A guide robot's lidar looks out of a slot above a deck. This part holds it at the right height. Datum: the lidar's axis, at the underside of the deck.

- Lidar: 190 g, 39 mm high, base 77 mm square, underside 27 mm above the datum, M3 threads on a 58 mm square, 7 mm deep.
- Deck: 4 mm thick, with an opening 98 mm across and 81 mm fore and aft. M4 threads, reached from below, lie 56 mm to either side and 22 mm ahead and behind.
- The cover above has a 76 mm hole, so the lidar can't leave upward. It must come out for service with that cover in place.
- Room under the deck: 15 mm deep with the leads in place, 66 mm to either side. For service, with the front shell off and the leads unplugged, it is 71 mm deep, down to the motor driver's sockets, and open to the front.
- Shocks of 5 g at door sills, indoors.
- 200 a year.

The way out decides the shape. The lidar's base is wider than the hole above it, so lidar and riser have to drop out together, and the riser must hang from below the deck. The lidar's top is 27 + 39 = 66 mm above the datum. Once it is down past the deck, the 2 mm brims reach 68 mm below the datum, 3 mm clear of the motor driver's sockets, and both come out forward.

I bend a hat section from 2 mm aluminium, laser cut first: 29 mm high, 92 mm wide and 76 mm long. It passes the opening with 3 mm at each side and 2.5 mm at each end. Its brims reach 64 mm from the axis and lie against the deck's underside, with four 4.5 mm holes for M4. The top has four 3.4 mm holes, and the open underside lets a screwdriver and the M3 screws in.

At 5 g the lidar pulls with only 9 N, so the sheet is chosen for easy bending and a steady seat. 5052 takes the tight 2 mm inside radius.

The model, in FreeCAD:

```python
"""Lidar riser. Its brims lie under the deck, so that it drops out with the lidar.

z = 0 is the underside of the brims, 2 mm below the datum.
"""

import math

import FreeCAD as App
import Part
from FreeCAD import Vector

DECK_Z = 206
CLEAR = {3: 3.4, 4: 4.5, 5: 5.5, 6: 6.6}


def pair(x, *rest):
    return [(-x, *rest), (x, *rest)]


def four(x, y):
    return pair(x, -y) + pair(x, y)


LIDAR_Z = 233
LIDAR_HOLES = four(29, 29)
RISER_T, RISER_W, RISER_L, RISER_FOOT, RISER_HOLES = 2, 92, 76, 64, four(56, 22)


def holes(points, d, depth):
    return [Part.makeCylinder(d / 2, depth, Vector(x, y, 0)) for x, y in points]


def rounded(points, radii):
    """A closed outline in the XZ plane, with a radius at each corner; 0 leaves it sharp."""
    corners = []
    for k, (p, r) in enumerate(zip(points, radii)):
        if not r:
            corners.append([p])
            continue
        a = (p - points[k - 1]).normalize()
        b = (points[(k + 1) % len(points)] - p).normalize()
        half = a.getAngle(b) / 2
        start = p - a * (r * math.tan(half))
        middle = p + (b - a).normalize() * (r / math.cos(half) - r)
        end = p + b * (r * math.tan(half))
        corners.append([start, middle, end])
    edges = []
    for k, corner in enumerate(corners):
        edges.append(Part.LineSegment(corners[k - 1][-1], corner[0]).toShape())
        if len(corner) == 3:
            edges.append(Part.Arc(*corner).toShape())
    return Part.Wire(edges)


def folded(line, t, inside=None):
    """The section of a sheet that is bent along a line of corners; it lies to the left, inside radius t unless given."""
    inside = inside or t
    line = [Vector(x, 0, z) for x, z in line]
    ways = [(b - a).normalize() for a, b in zip(line, line[1:])]
    normals = [Vector(-w.z, 0, w.x) for w in ways]
    sides = zip([normals[0]] + normals, normals + [normals[-1]])
    other = [p + (a + b) * (t / (1 + a.dot(b))) for p, (a, b) in zip(line, sides)]
    line_radii, other_radii = [0], [0]
    for a, b in zip(ways, ways[1:]):
        left = a.x * b.z - a.z * b.x > 0
        line_radii.append(inside + t if left else inside)
        other_radii.append(inside if left else inside + t)
    line_radii.append(0)
    other_radii.append(0)
    return Part.Face(rounded(line + other[::-1], line_radii + other_radii[::-1]))


def hat(width, height, foot, t):
    """A hat section that stands on its brims; width and height outside."""
    x, z = width / 2 - t, height - t
    return folded([(-foot, 0), (-x, 0), (-x, z), (x, z), (x, 0), (foot, 0)], t)


height = LIDAR_Z - DECK_Z + RISER_T
section = hat(RISER_W, height, RISER_FOOT, RISER_T)
riser = section.translated(Vector(0, -RISER_L / 2, 0)).extrude(Vector(0, RISER_L, 0))
riser = riser.cut(holes(RISER_HOLES, CLEAR[4], height) + holes(LIDAR_HOLES, CLEAR[3], height))

result = riser
Part.show(result)
```
